- Fastens the end of a pulling strip to a thin lug on a 52 mg robot.
- Datum: the face where strip and lug meet. The strip's pad is 0.08 thick and 0.8 square; the lug is 0.098 thick. Both have a 0.35 hole.
- The pad's side is open to tweezers. Behind the lug there is no room for a punch or anvil.
- An epoxy bead on the lug's rear face begins 0.3 mm from the hole's centre.
- Proof load: 0.1 N in shear. The joint should have no play, since the strip's position times the robot's jump.
- The strip works at about 80 °C.
- 10 a year.

With no anvil behind the lug, the rivet has to form its own tail. I turn it from PC rod that has been drawn warm to four times its length and cooled under tension. Warmed again, it shortens and thickens. PC softens near 147 °C, well above the strip's 80 °C.

The shank is turned to 0.3 mm, so it drops into the 0.35 mm holes. Cold tweezers hold the head while air hotter than 147 °C, blown from the side, swells the rest. The shank fills both holes, which takes out the play. The free end grows to twice its diameter, 0.6 mm, and so stops at the edge of the epoxy.

As set, the grip is 0.178 mm. The head is 0.8 mm across, to cover the pad's width, and 0.12 mm thick; the tail is 0.1 mm thick. Shear at proof load is 0.1 / 0.096 = 1 MPa.

CAD program (build123d, mm):

```python
"""Rivet. A blind rivet as set: cold tweezers hold its head on the pad, and warm air from the side swells the tail. It needs no punch or anvil.

The origin is the middle of the grip and the head points to +Z; the face where strip and lug meet is at Z = +0.009."""

from build123d import *

GLASS = 0.025
ADHESIVE = 0.0125  # acrylic sheet, between the film in the middle of the lug and the glass on each face
FILM = 0.023
STRIP = 0.08
RIVET_D = 0.3  # the shank as turned
RIVET_HOLE = 0.35
RIVET_HEAD_D = 0.8
RIVET_HEAD_H = 0.12
RIVET_TAIL_D = 2 * RIVET_D  # the blind end, as set
RIVET_TAIL_H = 0.1
PLATE = GLASS + ADHESIVE
PLATE_Z = FILM / 2
SKIN = PLATE_Z + PLATE
GRIP = 2 * SKIN + STRIP

with BuildPart() as rivet:
    Cylinder(RIVET_HOLE / 2, GRIP)
    with Locations((0, 0, (GRIP + RIVET_HEAD_H) / 2)):
        Cylinder(RIVET_HEAD_D / 2, RIVET_HEAD_H)
    with Locations((0, 0, -(GRIP + RIVET_TAIL_H) / 2)):
        Cylinder(RIVET_TAIL_D / 2, RIVET_TAIL_H)

result = rivet.part
```
